- Holds an upright 18 mm rod on which a pair of light sensors hangs below a moving carriage. Height and direction are set by hand, then locked.
- Used in three places per machine, 36 a year.
- Upper place: on a vertical steel plate 10 mm thick and 48 mm high. The rod's axis is 17.5 mm from the plate. An M8 x 20 bolt comes through the plate toward the rod.
- Two lower places: on the side of the sensors' steel guard, with the rod's axis 20 mm from it. An M8 x 10 set screw locks each.
- Guard, sensors and rod weigh under 3 kg together; expect vibration and concrete dust.

The two mounting distances, 17.5 and 20 mm, are the half-sides of a 35 x 40 mm bar. A rod hole in the centre of that bar lets one piece fit all three places, simply turned to show a different face.

It is sawn from S235 bar to 26 mm, which fits the 48 mm plate with room for welds above and below. The hole is reamed to 18.2 mm: free enough to slide and turn the rod, close enough that it does not lean much.

One M8 thread enters from a 40 mm wide face and breaks into the hole. It has 8.4 mm of metal, about one diameter, which is enough for a screw that only presses on a rod carrying under 3 kg.

CAD program (build123d, mm):

```python
"""Rod block."""

from collections import namedtuple
from math import radians, tan
from build123d import *

BACK = (0, 1, 0)
UP = (0, 0, 1)
DOWN = (0, 0, -1)
ON_BASE = (Align.CENTER, Align.CENTER, Align.MIN)
Section = namedtuple("Section", "w h wall", defaults=(0, 0))  # round (d), flat (w, h) or box (w, h, wall)
Bore = namedtuple("Bore", "at along d depth kind size", defaults=("plain", 0))  # kind: plain, blind, tap (size: fine pitch), ream, hone, seat (flat floor), sink (size: mouth)
SENSOR_ROD = Section(18)
ROD_BLOCK = Section(40, 35)
ROD_BLOCK_LENGTH = 26


def downward(points, top, d, depth, kind="plain", size=0):
    return [Bore((x, y, top), DOWN, d, depth, kind, size) for x, y in points]


ROD_BLOCK_HOLES = downward([(0, 0)], ROD_BLOCK_LENGTH, SENSOR_ROD.w + 0.2, ROD_BLOCK_LENGTH, "ream") + [Bore((0, -ROD_BLOCK.h / 2, ROD_BLOCK_LENGTH / 2), BACK, 8, 11, "tap")]


def rod(d, length, at=(0, 0, 0), along=UP, mode=Mode.ADD):
    with Locations(Plane(origin=at, z_dir=along).location):
        Cylinder(d / 2, length, align=ON_BASE, mode=mode)


def drill(holes):
    for hole in holes:
        rod(hole.d, hole.depth, hole.at, hole.along, Mode.SUBTRACT)
        if hole.kind == "sink":
            with Locations(Plane(origin=hole.at, z_dir=hole.along).location):
                Cone(hole.size / 2, 1, hole.size / 2 - 1, align=ON_BASE, mode=Mode.SUBTRACT)


def section_of(section):
    w, h, wall = section
    with BuildSketch(mode=Mode.PRIVATE) as cut:
        if wall:
            RectangleRounded(w, h, 2 * wall)
            RectangleRounded(w - 2 * wall, h - 2 * wall, wall, mode=Mode.SUBTRACT)
        elif h:
            Rectangle(w, h)
        else:
            Circle(w / 2)
    return cut.sketch


section = ROD_BLOCK
length = ROD_BLOCK_LENGTH
holes = ROD_BLOCK_HOLES
mitres = (0, 0)

with BuildPart() as piece:
    spare = section.h if any(mitres) else 0
    extrude(Pos(0, 0, -spare) * section_of(section), length + 2 * spare)
    if spare:
        split(bisect_by=Plane((0, 0, 0), z_dir=(0, -tan(radians(mitres[0])), 1)), keep=Keep.TOP)
        split(bisect_by=Plane((0, 0, length), z_dir=(0, -tan(radians(mitres[1])), 1)), keep=Keep.BOTTOM)
    drill(holes)

result = piece.part
```
